Between each pair of driven axles in a crawler's hull we need a wheel that passes the drive on without changing speed or ratio.

Its neighbours are two gears of module 1.5, 55 teeth and 20 degrees, one on each side, with centres 82.5 mm from this part's axis. It turns on a 6000 ball bearing, 26 mm outside and 8 mm wide, on a fixed pin with a 14 mm shoulder against the inner ring.

Take the bearing's inner face as datum. The neighbours' teeth run from 2 mm inboard of it to 7 mm outboard. The room ends 5 mm inboard and 9.5 mm outboard.

The worst case is 18 N·m passing through at 49 rpm or less, in either direction. It runs in grease, sealed from the sewage. 400 a year.

The centres settle the teeth: 82.5 mm less the neighbour's 41.25 mm radius leaves the same 55 teeth at module 1.5. I take 0.1 mm off for backlash.

The face is 9 mm wide and meets the neighbours over 8 mm. At 18 N·m the tooth force is 436 N, and 436 / (8 × 1.5 × 0.415) is about 88 MPa in bending. That is modest for 42CrMo4, so the gear is hobbed and blackened, with no hardening after cutting.

The bearing is pressed into a 26 mm seat from the outboard face and stops on a 1 mm lip. The lip's 22 mm hole clears the pin's shoulder.

Little of the disc does any work. I turn it down to a 2.5 mm web between a 32 mm hub and the rim, and drill six 18 mm holes to save weight. The rim keeps 3.4 mm below the tooth roots.

The model, in FreeCAD:

```python
"""Idler gear. z points outboard from the gear's inboard face, which lies 1 mm inboard of the bearing's inner face."""

import FreeCAD as App
import Part
from FreeCAD import Vector
from math import acos, cos, degrees, pi, radians, sin, tan

UP = Vector(0, 0, 1)
DOWN = Vector(0, 0, -1)
LEAD_IN = 0.5
SNUG = 0.01
GEAR_M = 1.5
GEAR_Z = 55
GEAR_W = 9


def polar(r, angle):
    return Vector(r * cos(radians(angle)), r * sin(radians(angle)), 0)


def bolt_circle(d, count, first=0):
    return [polar(d / 2, first + 360 * k / count) for k in range(count)]


def holes(shape, points, way, d, depth):
    return shape.cut([Part.makeCylinder(d / 2, depth, p, way) for p in points])


def seat(shape, point, way, d, depth):
    """Fitting bore with a lead-in."""
    shape = holes(shape, [point], way, d, depth)
    return shape.cut(Part.makeCone(d / 2 + LEAD_IN, d / 2, LEAD_IN, point, way))


def teeth(m, z, backlash):
    """A 20 degree involute wheel with a tooth on +x."""
    pitch, pressure = m * z / 2, radians(20)
    base, root, tip = pitch * cos(pressure), pitch - 1.25 * m, pitch + m
    involute = lambda a: tan(a) - a
    half = lambda r: degrees((pi * m / 2 - backlash) / (2 * pitch) + involute(pressure) - involute(acos(min(base / r, 1))))
    middle = (root + tip) / 2
    edges = []
    for k in range(z):
        a = 360 * k / z
        edges += [
            Part.Arc(polar(root, a - half(root)), polar(middle, a - half(middle)), polar(tip, a - half(tip))).toShape(),
            Part.Arc(polar(tip, a - half(tip)), polar(tip, a), polar(tip, a + half(tip))).toShape(),
            Part.Arc(polar(tip, a + half(tip)), polar(middle, a + half(middle)), polar(root, a + half(root))).toShape(),
            Part.LineSegment(polar(root, a + half(root)), polar(root, a + 360 / z - half(root))).toShape(),
        ]
    return Part.Face(Part.Wire(edges))


def gear_web(shape, hub):
    floor = Vector(0, 0, 2.5)
    depth = GEAR_W - 2.5
    ring = Part.makeCylinder(72 / 2, depth, floor).cut(Part.makeCylinder(hub / 2, depth, floor))
    return holes(shape.cut(ring), bolt_circle(52, 6, 30), UP, 18, GEAR_W)


gear = teeth(GEAR_M, GEAR_Z, 0.1).extrude(Vector(0, 0, GEAR_W))
gear = holes(gear, [Vector(0, 0, 0)], UP, 22, GEAR_W)
gear = seat(gear, Vector(0, 0, GEAR_W), DOWN, 26 - SNUG, 8)
gear = gear_web(gear, 32)

result = gear
Part.show(result)
```
